This housing closes a servo motor's rear within 100 mm square; sizes run back from its front joint, y is up. It takes a 92.85 mm spigot with M5 screws at 87 x 54 mm, a floating 35 x 10 mm bearing at 32 mm and its 2 mm spring, a brake of 84 x 16.5 mm with a flat on top at y = 34.5 mm, bored 41 H8, against 44.5 mm with M4 screws on 37 mm radius at 15, 165 and 285 degrees and a 2 mm pin at 255 degrees, two M3 encoder screws 57 mm apart at 55 mm, the M4 screw of the motor's protective earth at x = 28.5, y = 18 and 55.3 mm, an 85.9 mm cover spigot at 60 mm with M4 screws at 54.6 x 79 mm, and on top, 50 mm up at 42.5 mm, two 26 mm square connectors 32 mm apart, each with four M2.5 screws 19.8 mm square. The bearing brings 315 N, the brake 8.2 N m; plugs at y = 29.5 and 37.8 mm are reached from behind, both joints keep out splashes, and 20,000 are made yearly.

Bearing and brake claim the same length, so the bearing seat is a hub that reaches forward from a 4 mm shield, and the brake slips over it. The hub is 40.94 mm outside, which leaves 3 mm of wall round the bearing and 0.06 mm of play in the brake's bore.

The part is A356 from a gravity die, since its corner lobes are thick, and is then milled and bored. A rounded window through the shield gives access to both plugs. The roof is about 8.5 mm thick under the connectors, enough for M2.5 threads 6 mm deep, and its top is milled flat for their bases.

Each register has a chamfer at its mouth, 1.35 times the O-ring's cord. It guides the spigot in, then becomes the ring's groove when the screws pull the joint shut. Bosses lift the encoder's screws to 55 mm. A third boss, spot-faced like them, takes the earth screw.

The part in FreeCAD (millimetres):

```python
"""Rear housing. Its origin is on the front joint (the seam); names in _Z count from the motor's flange face, 88 mm further forward."""

import math
import FreeCAD as App
import Part
from FreeCAD import Vector

FLANGE = 100
BOLT_CIRCLE = 115
SEAM = 88
REAR_L = 60
CROWN, CROWN_FLAT, RELIEF_R, EDGE_R = 1.5, 28, 8, 1.5
REAR_DRAFT = 0.7
STOCK = 1.1
CAST_R = 1.6
DECK, DECK_Z = FLANGE / 2, 116  # the milled pad that the connectors stand on
M4_HOLE, M5_HOLE, M5_HEAD_HOLE, LEAD_IN = 4.5, 5.5, 9, 0.5
SPIGOT_D = 93
SPIGOT_L = 4
SEAM_CORD = 1
COVER_SPIGOT_D = 86
COVER_SPIGOT_L = 4
COVER_CORD = 1.5
GLAND = 1.35  # each O-ring lies in a chamfer of 1.35 cords (+-0.05 on its diameter) at the register's mouth: the screws squeeze it by a fifth, and it lets go when they are out
TIE_PITCH = (87, 54)
TIE_SINK = 5.5
COVER_PITCH = (54.6, 79)
COVER_THREAD = 8.2
REAR_BEARING, REAR_BEARING_Z = (17, 35, 10, 22.8), 120  # it passes through the brake
WAVE_ROOM = 2
STATOR_D = 90
SHIELD_Z, SHIELD_T, REAR_HUB_D, REAR_HUB_Z, SHIELD_BORE, DISH_D, DISH_Z = 132.5, 4, 41, 119.5, 28, 35, 135
WINDOW, WINDOW_R = [(9, 36.4), (20, 29)], 5  # the centres of its corners on one side
BRAKE_D = 84
BRAKE_PLAY = 0.06
MOUNT_R = 37
MOUNT_ANGLES = (15, 165, 285)
MOUNT_SPOT = 7.6
MOUNT_Z = SHIELD_Z + SHIELD_T - 0.5
BRAKE_PIN_ANGLE = 255
BRAKE_PIN_HOLE = 2.2
ARM_Z = 137.5
ARM_RISE = 5.5
ARM_PITCH = 57
BOSS_D = 8
ARM_THREAD = 6.5
PE_AT = (28.5, 18)
PE_Z = 143.3
PE_THREAD = 7.7
BOSSES = [(ARM_PITCH / 2, 0, ARM_Z + ARM_RISE), (-ARM_PITCH / 2, 0, ARM_Z + ARM_RISE), (*PE_AT, PE_Z)]  # their spot-faced tops
PLUG_Z = 130.5
PLUG_PITCH = 32
PLUG_HOLE_D = 18
PLUG_HOLE_FLOOR = 30
BASE = 26
BASE_PITCH = 19.8
BASE_THREAD = 6
GASKET_SEAT_D = 23.5
GASKET_SEAT = 1.2


def polar(radius, degrees):
    return radius * math.cos(math.radians(degrees)), radius * math.sin(math.radians(degrees))


def tan(degrees):
    return math.tan(math.radians(degrees))


def grid(u_pitch, v_pitch):
    """The four corners of a rectangle about the origin."""
    return [(u * u_pitch / 2, v * v_pitch / 2) for u in (-1, 1) for v in (-1, 1)]


def closed_wire(pieces):
    """A wire through single points and arcs of three points, with straight lines between them."""
    edges = []
    for piece, following in zip(pieces, pieces[1:] + pieces[:1]):
        if len(piece) == 3:
            edges.append(Part.Arc(*piece).toShape())
        if piece[-1].distanceToPoint(following[0]) > 1e-6:
            edges.append(Part.makeLine(piece[-1], following[0]))
    return Part.Wire(edges)


def figure(corners, u_dir):
    """An upright face through corners (u, v), or (u, v, radius) where they are rounded; v runs along z."""
    points = [u_dir * c[0] + Vector(0, 0, c[1]) for c in corners]
    pieces = []
    for i, (corner, point) in enumerate(zip(corners, points)):
        if len(corner) == 2:
            pieces.append([point])
            continue
        radius = corner[2]
        before = (points[i - 1] - point).normalize()
        after = (points[(i + 1) % len(points)] - point).normalize()
        half = before.getAngle(after) / 2
        reach = radius / math.tan(half)
        middle = (before + after).normalize() * (radius / math.sin(half) - radius)
        pieces.append([point + before * reach, point + middle, point + after * reach])
    return Part.Face(closed_wire(pieces))


def turned(*corners):
    """A round feature from its half section (radius, z)."""
    return figure(corners, Vector(1, 0, 0)).revolve(Vector(0, 0, 0), Vector(0, 0, 1), 360)


def bar(corners, width):
    """A bar along x with the section (y, z), centred on x = 0."""
    return figure(corners, Vector(0, 1, 0)).translated(Vector(-width / 2, 0, 0)).extrude(Vector(width, 0, 0))


def tapped(d, pitch, thread):
    """A blind tapped hole from z = 0 downward, with its drill's run-out and point."""
    core, depth = (d - pitch) / 2, thread + 1.6 * pitch
    return turned((0, 0), (d / 2, 0), (d / 2, -thread), (core, -thread), (core, -depth), (0, -depth - core * tan(20)))


def counterbored(d, head_d, sink, depth):
    """A counterbored hole from z = 0 downward."""
    return turned((0, 0), (head_d / 2, 0), (head_d / 2, -sink), (d / 2, -sink), (d / 2, -depth), (0, -depth))


def arc(x, y, radius, start, end):
    """The start, middle and end of an arc about (x, y)."""
    return [(x + dx, y + dy) for dx, dy in (polar(radius, a) for a in (start, (start + end) / 2, end))]


def body_outline(z, inset=0):
    """The section that both housings and the cover share, smaller by inset all round."""
    half, flat, relief = FLANGE / 2 - inset, CROWN_FLAT / 2, RELIEF_R + inset
    bolt = polar(BOLT_CIRCLE / 2, 45)[0]
    lobe = bolt - relief
    # the crown's arc is tangent to the flat and ends in the rounded edge
    crown_r = (CROWN ** 2 + (lobe - flat) ** 2) / (2 * CROWN)
    angle = math.degrees(math.asin((lobe - EDGE_R - flat) / (crown_r - EDGE_R)))
    edge_x = half - crown_r + polar(crown_r - EDGE_R, angle)[0]
    crown = [arc(edge_x, lobe - EDGE_R, EDGE_R, 90, angle), arc(half - crown_r, flat, crown_r, angle, 0)]
    right = [
        arc(lobe - EDGE_R, half - EDGE_R, EDGE_R, 90, 0),
        arc(bolt, bolt, relief, 180, 270),
        *crown,
        *[[(x, -y) for x, y in piece[::-1]] for piece in crown[::-1]],
        arc(bolt, -bolt, relief, 90, 180),
        *[[(y, -x) for x, y in piece] for piece in crown],
    ]
    left = [[(-x, y) for x, y in piece[::-1]] for piece in right[::-1]]
    return closed_wire([[Vector(x, y, z) for x, y in piece] for piece in right + left])


def body_sections(start, end, draft):
    """The outline at its full size, and where the draft has made it smallest."""
    return [body_outline(start), body_outline(end, abs(end - start) * tan(draft))]


def rear_housing_casting():
    """Brake room, rear shield and encoder room; its origin is on the seam, and it is parted at the back."""
    shield, back, end = SHIELD_Z - SEAM, SHIELD_Z + SHIELD_T - SEAM, REAR_L + STOCK
    room, hub, hub_end = STATOR_D / 2 + 0.3, REAR_HUB_D / 2 + STOCK, REAR_HUB_Z - SEAM - STOCK
    seat, seat_end, lip, dish = REAR_BEARING[1] / 2 - STOCK, REAR_BEARING_Z + REAR_BEARING[2] + WAVE_ROOM - SEAM - STOCK, SHIELD_BORE / 2, DISH_Z - SEAM
    rear_room, pad, ceiling, deck = COVER_SPIGOT_D / 2 - STOCK, BRAKE_D / 2 - 3, DECK - 8.5, DECK + STOCK
    casting = Part.makeLoft(body_sections(end, -STOCK, REAR_DRAFT), True, True)
    # the deck, with its stock
    casting = casting.fuse(bar([(DECK - 2, DECK_Z - SEAM - 2), (deck, DECK_Z - SEAM + 1), (deck + 0.4, end), (DECK - 2, end)], PLUG_PITCH + BASE)).removeSplitter()
    # brake room, with the bearing hub and the brake's pad
    casting = casting.cut(turned((0, -STOCK), (room, -STOCK), (room - 0.8, shield + 0.5, 2), (pad + 1.6, shield + 0.5), (pad, shield - STOCK), (hub + 0.5, shield - STOCK, CAST_R),
                                 (hub, hub_end), (seat, hub_end), (seat - 0.5, seat_end, CAST_R), (lip, seat_end), (lip - 0.2, dish), (0, dish)))
    # encoder room, dished for the screw heads under the encoder
    casting = casting.cut(turned((0, end), (rear_room, end), (rear_room - 0.5, back, CAST_R), (DISH_D / 2 + 1.5, back), (DISH_D / 2, dish, CAST_R), (0, dish)))
    # a thicker ceiling takes the connectors' screws
    casting = casting.fuse(bar([(ceiling + 0.4, DECK_Z - SEAM), (ceiling, shield + 1), (ceiling - 0.8, back - 1), (ceiling - 0.4, REAR_L - 5),
                                (DECK - 3, REAR_L - 5), (DECK - 3, DECK_Z - SEAM)], PLUG_PITCH + 6))
    for x, y, top in BOSSES:
        foot, height = BOSS_D / 2 + 0.3, top + STOCK - SEAM - back
        boss = turned((0, -1), (foot + 2, -1), (foot + 2, 0), (foot, 0, CAST_R), (BOSS_D / 2, height), (0, height))
        casting = casting.fuse(boss.translated(Vector(x, y, back)))
    return casting.removeSplitter()


def gland(d, cord, face, depth, way):
    """A register of diameter d in a face; the chamfer at its mouth is the O-ring's gland and the spigot's lead-in."""
    return turned((0, face), (d / 2 + cord * GLAND, face), (d / 2, face + way * cord * GLAND), (d / 2, face + way * depth), (0, face + way * depth))


def window_corners():
    return [*WINDOW, *[(-x, y) for x, y in WINDOW[::-1]]]


shield, hub, hub_end, seat = SHIELD_Z - SEAM, (REAR_HUB_D - BRAKE_PLAY) / 2, REAR_HUB_Z - SEAM, REAR_BEARING[1] / 2
seat_end, pad = REAR_BEARING_Z + REAR_BEARING[2] + WAVE_ROOM - SEAM, BRAKE_D / 2 - LEAD_IN

# both joints and the deck are milled
housing = rear_housing_casting().common(Part.makeBox(2 * FLANGE, FLANGE + DECK, REAR_L, Vector(-FLANGE, -FLANGE, 0)))
housing = housing.cut(gland(SPIGOT_D, SEAM_CORD, 0, SPIGOT_L + LEAD_IN, 1))
housing = housing.cut(gland(COVER_SPIGOT_D, COVER_CORD, REAR_L, COVER_SPIGOT_L + LEAD_IN, -1))
housing = housing.cut(turned((0, hub_end - 2), (pad, hub_end - 2), (pad, shield), (hub, shield), (hub, hub_end + LEAD_IN), (hub - LEAD_IN, hub_end),
                             (seat + LEAD_IN, hub_end), (seat, hub_end + LEAD_IN), (seat, seat_end), (0, seat_end)))

tie_hole = counterbored(M5_HOLE, M5_HEAD_HOLE, TIE_SINK, REAR_L + 1)
housing = housing.cut([tie_hole.translated(Vector(x, y, REAR_L)) for x, y in grid(*TIE_PITCH)])
cover_hole = tapped(4, 0.7, COVER_THREAD)
housing = housing.cut([cover_hole.translated(Vector(x, y, REAR_L)) for x, y in grid(*COVER_PITCH)])

mount_hole = counterbored(M4_HOLE, MOUNT_SPOT, 2, SHIELD_T + 2)
housing = housing.cut([mount_hole.translated(Vector(*polar(MOUNT_R, a), MOUNT_Z + 2 - SEAM)) for a in MOUNT_ANGLES])
housing = housing.cut(Part.makeCylinder(BRAKE_PIN_HOLE / 2, SHIELD_T + 1, Vector(*polar(MOUNT_R, BRAKE_PIN_ANGLE), shield - 1)))

# the plugs of stator and brake are reached through this window
corners = [Vector(x, y, shield - STOCK) for x, y in window_corners()[::-1]]
window = Part.Face(Part.makePolygon(corners + corners[:1])).makeOffset2D(WINDOW_R)
housing = housing.cut(window.extrude(Vector(0, 0, REAR_L)))

for x, y, top in BOSSES:
    housing = housing.cut(Part.makeCylinder(M5_HEAD_HOLE / 2, 2 * STOCK, Vector(x, y, top - SEAM)))
arm_hole = tapped(3, 0.5, ARM_THREAD)
housing = housing.cut([arm_hole.translated(Vector(x, 0, ARM_Z + ARM_RISE - SEAM)) for x in (-ARM_PITCH / 2, ARM_PITCH / 2)])
housing = housing.cut(tapped(4, 0.7, PE_THREAD).translated(Vector(*PE_AT, PE_Z - SEAM)))

plug_hole = counterbored(PLUG_HOLE_D, GASKET_SEAT_D, GASKET_SEAT, DECK - PLUG_HOLE_FLOOR).rotated(Vector(0, 0, 0), Vector(1, 0, 0), -90)
base_hole = tapped(2.5, 0.45, BASE_THREAD).rotated(Vector(0, 0, 0), Vector(1, 0, 0), -90)
for x in (-PLUG_PITCH / 2, PLUG_PITCH / 2):
    centre = Vector(x, DECK, PLUG_Z - SEAM)
    housing = housing.cut(plug_hole.translated(centre))
    housing = housing.cut([base_hole.translated(centre + Vector(u, 0, v)) for u, v in grid(BASE_PITCH, BASE_PITCH)])

result = housing.removeSplitter()
Part.show(result)
```
